Users level the table of a soldering robot by turning a wheel under each corner, 600 wheels a year for 150 machines. Each works on a fixed M4 screw that comes down through the carriage plate and ends 17 mm below it, while a spring above pulls the screw upward with about 48 N, or 70 N when fully closed; at one corner a 4 mm thick bracket sits between plate and wheel, and every corner must be able to rise 2 mm. The table's edges are 32.5 mm from the screw, and motors pass 38.85 mm from it.

Fingers must reach the rim from the table's edge, so the wheel is 60 mm across: its rim lies 2.5 mm inside the edge and 8.85 mm clear of the motors. Twenty-two scallops give grip.

The height follows from the screw. At the corner with the bracket, 4 + 11 = 15 mm of the 17 mm is used, and 2 mm remains for raising the table.

Printed threads would wear, so a standard M4 nut is pressed into a hexagon 6.96 mm across flats in the bottom face. The spring's pull draws the nut deeper into its pocket and can't pull it out. A 14 mm boss bears on the plate; 70 N over 138 mm² is only 0.5 MPa.

ABS is printed with the flat side down. The web is 3 mm thick with six 12 mm holes.

The model, in CadQuery:

```python
"""Hand wheel."""

import math
import cadquery as cq

CLEAR = {2.5: 2.7, 3: 3.4, 4: 4.5, 5: 5.5, 8: 8.5}  # clearance holes
HAND_WHEEL_D = 60
HAND_WHEEL_H = 11


def hexagon(flats, z, height):
    return cq.Workplane("XY", origin=(0, 0, z)).polygon(6, 2 * flats / math.sqrt(3)).extrude(height)


r, rim = HAND_WHEEL_D / 2, HAND_WHEEL_H - 3

grips = cq.Workplane("XY").polarArray(r + 1.4, 0, 360, 22).circle(3).extrude(rim)
recess = cq.Workplane("XY", origin=(0, 0, 3)).circle((HAND_WHEEL_D - 12) / 2).extrude(rim)
windows = cq.Workplane("XY").polarArray(16, 0, 360, 6).circle(6).extrude(3)
hub = cq.Workplane("XY").circle(14 / 2).extrude(HAND_WHEEL_H)
bore = cq.Workplane("XY").circle(CLEAR[4] / 2).extrude(HAND_WHEEL_H)

result = (
    cq.Workplane("XY")
    .circle(r)
    .extrude(rim)
    .cut(grips)
    .cut(recess)
    .cut(windows)
    .union(hub)
    .cut(bore)
    .cut(hexagon(6.96, 0, 3.4))  # holds an M4 nut
)
```
